Visitors will handle this prosthetic hand, and skin must not get caught between its thumb and palm. Design the flexible cover for that gap, 200 a year.

- **At the palm:** an opening about 70 mm high and 43 mm wide, in two removable covers. A fixed hoop stands behind its edge. The covers leave 0.7 mm over the hoop for the cover's margin, which ends 1.3 mm above the wrist plate.
- **At the thumb:** a ring with a groove 2 mm wide. The groove's floor measures 17.2 x 22.7 mm and the ring's flanges 20.8 x 25.8 mm, with 8 mm corners. It lies about 84 mm out from the thumb's upright swing axis. A link passes through a notch in one side of the ring.
- **Motion:** 90° of swing and 35° of flexion. At full travel the tightest line from palm to ring needs 101 mm.

A weak spring opens the thumb, so resistance must be low. Either cover must come off without cutting or glue. Expect skin grease.

Length has to come from folds, since stretched rubber would fight the weak spring. The cover is a bellows with a 0.9 mm wall, and three of its creases go on as pleats all round, up to 12 mm deep on the upper line. They give an estimated 113 mm of rubber for the 101 mm needed. Its stiffness is still to be tested.

Chloroprene withstands skin grease and flexing. It is pressed in a two-part mould over two cores, one from each end, which meet at the rib in the cuff. The soft part is then peeled off them.

Both ends hold without glue. At the palm a 4 mm lip, 0.85 mm thick, is pinched under the covers, with a bead 1.5 mm wide and 0.9 mm high that hooks over the hoop's outer edge. At the thumb a 2 mm rib snaps into the groove. Its opening is 0.2 mm tight all round and stretches about 14% over the flange. The rib is notched for the link.

CAD program (CadQuery, mm):

```python
"""Gaiter. The finished part's z axis is the thumb's swing axis, y runs out along the thumb, and the wrist plate's top lies at z = 206."""

import math
import cadquery as cq

PLATE_Z = 201.5
PLATE_T = 4.5
DECK = PLATE_Z + PLATE_T
PALM = [(DECK, -31, 31, -22, 22, (2.7, 2.7), -1), (215, -31.5, 31.5, -22.5, 22, (2.7, 2.8), -1), (226, -35, 35, -23.5, 22, (2.8, 3.2), -1),
        (239, -38, 38, -24, 21, (3, 3.7), -1), (254, -40, 40, -24, 19, (3.5, 4), -1), (272, -41, 41, -23.5, 16, (4.2, 4), -1),
        (290, -41.5, 41.5, -22, 14, (5, 4.2), -1), (303, -42, 42, -19.5, 13, (5, 4.8), -1), (317, -42, 42, -15.5, 12.5, (5, 5), -1)]
COVER_WALL = 1.5
LINK_T = 1.5
THUMB_AXIS = (-18, 7)
THUMB_SPREAD = 20
THUMB_JOINT, THUMB_RISE = (99.5, 260), 22
THUMB_TIP_PIVOT = (2.5, 0)
THUMB_LINK_X = 7.2
GAITER_WALL, GAITER_LIP, GAITER_BEAD, GAITER_GRIP = 0.9, 4, (1.5, 0.9), 0.2  # the bead's width and height
GAITER = [(-14, 250, -14, 222, -9, 12), (-9, 258, -9, 216, -12, 18), (-3, 264, -3, 212, -15, 22), (3, 269, 3, 210.5, -17, 23.5), (9, 272, 9, 209.5, -18, 24), (14, 274, 14, 206.5, -18.5, 24),
          (19, 274.5, 19, 203, -19.5, 23.5), (24, 273, 25, 201.5, -20, 23), (27.5, 269.5, 31, 200.5, -17.3, 22), (30.5, 264, 35.5, 202, -15, 20), (33.5, 261, 40, 202.3, -20, 21.5), (37, 259.8, 45, 206.3, -15, 18.5),
          (41, 262.2, 50, 207.8, -20, 20), (46, 259.8, 56, 211.5, -14.5, 16.5), (50, 263.3, 62, 213, -19, 17.5), (54.5, 263.2, 68, 219.5, -14, 15.5), (58.5, 263, 73.5, 223.8, -15, 15),
          (62, 263, 79, 227.5, -15, 15), (66, 263.3, 83, 234.8, -14.8, 14), (70, 264.3, 87, 238.8, -14.5, 13), (74, 266.3, 91, 242.3, -14.5, 12.5), (77.5, 269.3, 95.5, 245.3, -14.5, 12.5), (81, 273.3, 100, 247.7, -15, 13.5)]
GAITER_FULL, GAITER_CREASES = 2.6, (0, 6, 9, 11, 13, 15, 18, 22)
PLEATS, PLEAT_GAP, PLEAT_FULL = {9: (12, 4.5, -10.5, 17), 11: (7, 4.5, -10.5, 13), 13: (3.5, 4, -10.5, 12)}, 1, (3.6, 2.6)
LIP_FOOT, LIP_BACK = DECK + 1.3, COVER_WALL + GAITER_WALL
CUFF_Z, CUFF_RIB, CUFF_NOTCH = -15.6, 2, (-11.5, 1)  # the rib's middle and width; the link's way
CUFF_GROOVE = (-8.6, 8.6, -10, 12.7, 5)
UPRIGHT = cq.Location(cq.Plane((0, 0, 0), (0, 0, 1), (0, 1, 0)))
X = cq.Vector(1, 0, 0)


def section(x, y0, y1, z0, z1, n, mid):
    """The outline across X at x: y0 to y1 wide at height mid, z0 to z1 high. n (above, below): 2 an ellipse, 6 nearly square."""
    y, half, edges = (y0 + y1) / 2, (y1 - y0) / 2, []
    for high, power in zip((z1 - mid, z0 - mid), n):
        turns = [k * math.pi / 400 for k in range(401)]
        rise = [abs(math.sin(t)) ** (2 / power) if 0 < k < 400 else 0 for k, t in enumerate(turns)]
        fine = [cq.Vector(x, y + half * math.copysign(abs(math.cos(t)) ** (2 / power), math.cos(t)), mid + high * r) for t, r in zip(turns, rise)]
        run = [0]
        for a, b in zip(fine, fine[1:]):
            run.append(run[-1] + (b - a).Length)
        points = [fine[0]]
        for k in range(1, 12):
            s = run[-1] * k / 12
            i = sum(r <= s for r in run) - 1
            points.append(fine[i] + (fine[i + 1] - fine[i]) * ((s - run[i]) / (run[i + 1] - run[i])))
        points.append(fine[-1])
        ways = [cq.Vector(0, 0, way * high).normalized() * (run[-1] / 12) for way in (1, -1)]
        edges.append(cq.Edge.makeSpline(points, tangents=ways, parameters=list(range(13)), scale=False))
    return cq.Wire.assembleEdges(edges)


def even(rows, count=18):
    """Rows at even steps, on curves that pass through the given ones and never overshoot them."""
    flat = [(*r[:5], *r[5], r[6]) for r in rows]
    steps = [math.hypot(b[0] - a[0], max(abs(v - u) for u, v in zip(a[1:5], b[1:5]))) for a, b in zip(flat, flat[1:])]
    rates = [[(v - u) / h for u, v in zip(a, b)] for a, b, h in zip(flat, flat[1:], steps)]
    slopes = [rates[0], *([2 * p * q / (p + q) if p * q > 0 else 0 for p, q in zip(a, b)] for a, b in zip(rates, rates[1:])), rates[-1]]
    out = []
    for i in range(count):
        s, k = i * sum(steps) / (count - 1), 0
        while k < len(steps) - 1 and s > steps[k]:
            s, k = s - steps[k], k + 1
        t, h = s / steps[k], steps[k]
        r = [(1 + 2 * t) * (1 - t) ** 2 * a + t * (1 - t) ** 2 * h * p + t * t * (3 - 2 * t) * b + t * t * (t - 1) * h * q for a, b, p, q in zip(flat[k], flat[k + 1], slopes[k], slopes[k + 1])]
        out.append((*r[:5], (r[5], r[6]), r[7]))
    return out


def body(rows):
    """A smooth solid along z through rows (z, x0, x1, y0, y1, fullness, widest line)."""
    return cq.Solid.makeLoft([section(*r).moved(UPRIGHT) for r in even(rows)])


def block(x0, x1, y0, y1, z0, z1):
    return cq.Workplane("XY", origin=(x0, y0, z0)).box(x1 - x0, y1 - y0, z1 - z0, centered=False)


THUMB = cq.Location((*THUMB_AXIS, 0), (0, 0, 1), 90 - THUMB_SPREAD)
THUMB_RAY = cq.Location((0, *THUMB_JOINT), (1, 0, 0), THUMB_RISE - 90) * cq.Location((0, -THUMB_TIP_PIVOT[0], -THUMB_TIP_PIVOT[1]))


def palm_body(inset=0):
    rows = [(z, x0 + inset, x1 - inset, y0 + inset, y1 - inset, *rest) for z, x0, x1, y0, y1, *rest in PALM]
    return body([(rows[0][0] - 3 - inset, *rows[0][1:]), *rows[1:-1], (rows[-1][0] + inset, *rows[-1][1:])])


def gaiter_body(inset=0, folds=len(GAITER_CREASES) - 1):
    wires, rows = [], GAITER_CREASES[folds] + 1
    for k, (r1, z1, r0, z0, back, front) in enumerate(GAITER[:rows]):
        near = GAITER[max(k - 1, 0):k + 2]
        up = cq.Vector(0, r1 - r0, z1 - z0)
        cut = cq.Plane((0, r0, z0), up.cross(X), up)
        top, foot = (inset * min(max(1 / cq.Vector(0, b[i] - a[i], b[i + 1] - a[i + 1]).normalized().dot(cut.xDir) for a, b in zip(near, near[1:])), 1.5 if inset < 0 else 2) for i in (0, 2))
        flank = max(2 * abs(b[4] - a[4]) / ((b[0] + b[2] - a[0] - a[2]) / 2) for a, b in zip(near, near[1:])) * (inset > 0 and k in GAITER_CREASES[1:])
        past = 0.5 * inset * ((k == rows - 1) - (k == 0))
        glancing = 1.75 if inset < 0 else 1  # keeps the lip's width where it lies flat on the palm
        outline = section(past, glancing * inset - front, -back - inset * math.hypot(1, flank), foot, up.Length - top, (GAITER_FULL,) * 2, up.Length / 2)
        wires.append(outline.moved(THUMB * cq.Location(cut)))
    first, *rest = (cq.Solid.makeLoft(wires[a:b + 1]) for a, b in zip(GAITER_CREASES[:folds], GAITER_CREASES[1:]))
    return first.fuse(*rest)


def pleat(k, inset, width):
    """A slab on crease k, less the part of it that lies within the pleat's root."""
    (r1, z1, r0, z0, *_), (top, foot, back, front) = GAITER[k], PLEATS[k]
    up = cq.Vector(0, r1 - r0, z1 - z0)
    cut = THUMB * cq.Location(cq.Plane((0, r0, z0), up.cross(X), up))
    root = section(-width / 2, inset - front, -back - inset, foot + inset, up.Length - top - inset, PLEAT_FULL, up.Length / 2)
    slab = block(-width / 2, width / 2, -30, 30, -5, up.Length + 5)
    return slab.cut(cq.Solid.extrudeLinear(root, [], X * width)).val().moved(cut)


def gaiter_outside():
    outside = (
        cq.Workplane(obj=gaiter_body(-GAITER_LIP, 2))
        .intersect(palm_body(COVER_WALL + 0.05))  # lip, pinched between the covers and the hoop
        .cut(block(-60, 60, -40, 40, DECK - 10, LIP_FOOT))
        .union(gaiter_body())
    )
    for k in PLEATS:
        outside = outside.cut(pleat(k, 0, PLEAT_GAP))
    return outside.val()


def link_notch(outer):
    return block(-outer, 0.2 - THUMB_LINK_X, *CUFF_NOTCH, CUFF_Z - 5, 0)


def gaiter_inside():
    """Its room, less the pleats and the rib behind the cuff that sits in the cuff ring's groove"""
    *sides, r = (size - math.copysign(GAITER_GRIP, size) for size in CUFF_GROOVE)
    rib = (
        block(-30, 30, -30, 30, CUFF_Z - CUFF_RIB / 2, CUFF_Z + CUFF_RIB / 2)
        .cut(block(*sides, CUFF_Z - CUFF_RIB, CUFF_Z + CUFF_RIB).edges("|Z").fillet(r))
        .cut(link_notch(THUMB_LINK_X + LINK_T + 0.3))
    )
    room = cq.Workplane(obj=gaiter_body(GAITER_WALL))
    for k in PLEATS:
        room = room.cut(pleat(k, GAITER_WALL, PLEAT_GAP + 2 * GAITER_WALL))
    return room.cut(rib.val().moved(THUMB * THUMB_RAY)).val()


def within_bead():
    return cq.Workplane(obj=gaiter_body(GAITER_BEAD[0] - GAITER_LIP, 2)).cut(block(-80, 60, -40, 60, DECK - 20, LIP_FOOT + GAITER_WALL))


def behind_lip():
    """The palm's room under the gaiter's lip, less the bead round the lip's edge"""
    return within_bead().intersect(palm_body(LIP_BACK)).union(palm_body(LIP_BACK + GAITER_BEAD[1])).val()


upright = cq.Location((0, 0, 0), (0, 0, 1), THUMB_SPREAD - 90) * cq.Location((-THUMB_AXIS[0], -THUMB_AXIS[1], 0))
gaiter = (
    cq.Workplane(obj=gaiter_outside().moved(upright))
    .cut(gaiter_inside().moved(upright))
    .cut(behind_lip().moved(upright))
)

result = gaiter
```
